Inside a small housing on a glove's cuff, one air supply has to be shared among five digits. Take the housing's middle as datum, with x toward the fingers and all tubes on one level. Two tubes of 4 mm bore are pushed on from outside the rear wall, whose outer face is at x = -15.5 mm: the supply at y = -17 and the thumb's tube at y = +17. At both places the wall has a 4.6 mm hole, halved by the housing's parting. Four short tubes of the same bore lead forward at y = ±8.5 and ±25.5, to taps whose tails begin at x = 6.25. Inside, there is room for y = ±29 and from 9.5 mm below the tubes' axis to 5.5 mm above. Screw posts up to 7.1 mm across stand at (-8.5, ±23.5) and (8.5, 0). It must hold +120 and -60 kPa without leaking. 30,000 a year.

A long trough across the housing joins all six ports. It is 56.8 mm long but only 5.4 mm wide, since it has to fit between the rear screw posts, which leave at least 0.25 mm, and the taps, before which its barbs take up 5.25 mm. Its walls are 1.2 mm, around a channel 3 mm wide.

Four barbs point forward and end at x = 5.95, just short of the taps. The two rear ports have 4.4 mm stems that reach through the housing's wall, so their 7 mm barbs begin outside it. The bores are 1.9 to 2 mm at their narrowest and widen outward for core pins.

The trough is injection moulded with its top open, because a core must come out there. A lid closes it. At 120 kPa the air lifts that lid with 0.12 MPa x 163 mm² = 20 N, so it is ultrasonically welded all round. PP suits the barbs, but it is semi-crystalline and seals poorly over a plain energy director. So the weld is a shear joint: the lid enters the channel with 0.2 mm of interference a side, 1.2 mm deep, and the welding nest must back the trough's walls from outside.

CAD program (build123d, mm):

```python
"""Distributor. One hose in, five branches out"""

from math import radians, tan
from build123d import *

DRAFT = 1
RIB_DRAFT = 0.6
BARB_STEM, BARB_CREST, BARB_TIP, BARB_BORE, BARB_L = 4.2, 4.7, 3.9, 2.2, 7  # for 4 mm tube
BOX_L = 31
COCK_PITCH, REAR_PORT = 17, 17
COCK_Y = [COCK_PITCH * k for k in (1.5, 0.5, -0.5, -1.5)]
BARREL_D = 10.5
COCK_X = (BOX_L + BARREL_D) / 2
COCK_REAR = 14.5
TROUGH_X, TROUGH_L, TROUGH_W, TROUGH_UP, TROUGH_DOWN, TROUGH_WALL = -2, 5.4, 56.8, 3.2, 3.6, 1.2
STEM_D = 4.4


def turned(profile):
    """Corners (x, r) turned about X."""
    return Solid.revolve(Face(Wire.make_polygon([(x, r, 0) for x, r in profile])), 360, Axis.X)


def barb(root, length=BARB_L):
    """Outside corners (x, r) of a hose barb that starts at root; a negative length points back."""
    tip, back = root + length, -1 if length > 0 else 1
    return [(root, BARB_STEM / 2), (tip + 4.2 * back, BARB_STEM / 2), (tip + 4.2 * back, BARB_CREST / 2), (tip + 2 * back, BARB_CREST / 2), (tip, BARB_TIP / 2)]


def pin(start, end, d):
    """A core pin along X, d across at its tip."""
    return turned([(start, 0), (start, d / 2 + abs(end - start) * tan(radians(RIB_DRAFT))), (end, d / 2), (end, 0)])


REAR_BARB = -BOX_L / 2 - 0.2


def trough_room():
    with BuildPart() as room:
        with BuildSketch(Plane((TROUGH_X, 0, TROUGH_UP))):
            RectangleRounded(TROUGH_L - 2 * TROUGH_WALL, TROUGH_W - 2 * TROUGH_WALL, 0.5)
        extrude(amount=TROUGH_WALL - TROUGH_UP - TROUGH_DOWN, taper=RIB_DRAFT)
    return room.part


front, rear, room = COCK_X - COCK_REAR - 0.3, REAR_BARB - BARB_L, trough_room()
with BuildPart() as trough:
    for height in (TROUGH_UP, -TROUGH_DOWN):
        with BuildSketch(Plane((TROUGH_X, 0, 0))):
            RectangleRounded(TROUGH_L, TROUGH_W, 1)
        extrude(amount=height, taper=DRAFT)
    with Locations([(0, y) for y in COCK_Y]):
        add(turned([(TROUGH_X, 0), *barb(TROUGH_X, front - TROUGH_X), (front, 0)]))
        add(pin(front, TROUGH_X, BARB_BORE - 0.2), mode=Mode.SUBTRACT)
    with Locations([(0, REAR_PORT * k) for k in (1, -1)]):
        add(turned([(TROUGH_X, 0), (TROUGH_X, STEM_D / 2), (REAR_BARB, STEM_D / 2), *barb(REAR_BARB, -BARB_L), (rear, 0)]))
        add(pin(rear, TROUGH_X, BARB_BORE - 0.3), mode=Mode.SUBTRACT)
    add(room, mode=Mode.SUBTRACT)

result = trough.part
```
